Each wheel of a motorised cat toy has a three-stage reduction with two double gears. One design must serve in both places, so 800,000 are needed a year. All teeth are module 0.4, 20 degrees. Distances run along the pin from the double gear's inner face.
- Both places: a fixed 1 mm steel pin, with end stops at -0.1 and 5.15 mm.
- First place: driven by a nylon 9-tooth pinion, 7.2 mm away, spanning -0.2 to 2.1. It drives the second double gear, also 7.2 mm away, whose large teeth start at 2.0.
- Second place: driven by the first, and drives a nylon 30-tooth gear 7.8 mm away, spanning 2.0 to 4.8.
- The nylon pinion's teeth are shifted out by 0.3 module, the nylon gear's in by 0.3.
- Tooth load on the last mesh is 3.5 N at motor stall, and about five times that for an instant when a paw stops the wheel.
- Up to 4,700 rpm, greased once for life.

Centres of 7.2 mm with a 9-tooth driver call for 27 teeth on the large gear. The small one has 9 again, which keeps both places alike. I mould it in acetal: it runs well on a steel pin and against nylon. Where the two double gears meet, acetal runs on acetal and relies on the grease.

The large gear is 1.4 mm wide. The next one starts at 2.0 mm, so 0.6 mm is left between their faces, more than the 0.25 mm of end float. The small gear runs on to 5 mm and covers the whole 2.8 mm of the last mesh. Bending there is 3.5/(2.8 × 0.4 × 0.3) = 10 MPa at stall and some 50 MPa in a blow, which has to be tested.

Nine teeth undercut easily, so the small gear's profile is shifted out by 0.3 module and the large one's in. The roots are fully rounded. The 1.08 mm bore leaves 0.9 mm of wall under them. The gate sits in a dimple 0.4 mm deep, so its stub touches nothing.

The part in CadQuery (millimetres):

```python
"""Cluster gear."""

import math
import cadquery as cq

DRAFT = 0.6  # degrees, on the gate's dimple
MODULE, SHIFT, BACKLASH = 0.4, 0.3, 0.08
PINION_TEETH = 9
WHEEL_TEETH = 27
GEAR_W = 1.4
CLUSTER_L = 5
GATE_AT, GATE_WELL, GATE_SUNK = (3.2, 0), 1.8, 0.4  # the gate's stub lies in a dimple in the large gear's inner face
PIN_D = 1


def toward(point, distance, angle):
    return point[0] + distance * math.cos(math.radians(angle)), point[1] + distance * math.sin(math.radians(angle))


def gear_outline(teeth):
    """Involute teeth, 20 degrees, with fully rounded roots and a tooth on +x. Pinions are shifted out and wheels in."""
    shift, addendum = (SHIFT, 0.85) if teeth == PINION_TEETH else (-SHIFT, 0.9)
    pitch, pressure = MODULE * teeth / 2, math.radians(20)
    base, tip, root = pitch * math.cos(pressure), pitch + MODULE * (addendum + shift), pitch - MODULE * (1.2 - shift)
    involute = lambda a: math.tan(a) - a
    thick = MODULE * (math.pi / 2 + 2 * shift * math.tan(pressure)) - BACKLASH / 2
    half = lambda r: math.degrees(thick / (2 * pitch) + involute(pressure) - involute(math.acos(min(base / r, 1))))
    on = lambda r, way, tooth: toward((0, 0), r, 360 * tooth / teeth + way * half(r))
    middle = (base + tip) / 2
    outline = cq.Workplane("XY").moveTo(*on(base, -1, 0))
    for k in range(teeth):
        outline = (
            outline.threePointArc(on(middle, -1, k), on(tip, -1, k))
            .threePointArc(on(tip, 0, k), on(tip, 1, k))
            .threePointArc(on(middle, 1, k), on(base, 1, k))
            .threePointArc(on(root, 0, k + 0.5), on(base, -1, k + 1))
        )
    return outline.close()


dimple = cq.Solid.makeCone(
    GATE_WELL / 2 + GATE_SUNK * math.tan(math.radians(DRAFT)), GATE_WELL / 2, GATE_SUNK, pnt=cq.Vector(*GATE_AT, 0)
)

cluster = (
    gear_outline(WHEEL_TEETH)
    .extrude(GEAR_W)
    .union(gear_outline(PINION_TEETH).extrude(CLUSTER_L))
    .cut(cq.Workplane(obj=dimple))
    .cut(cq.Workplane("XY").circle(PIN_D / 2 + 0.04).extrude(CLUSTER_L))
)

result = cluster
```
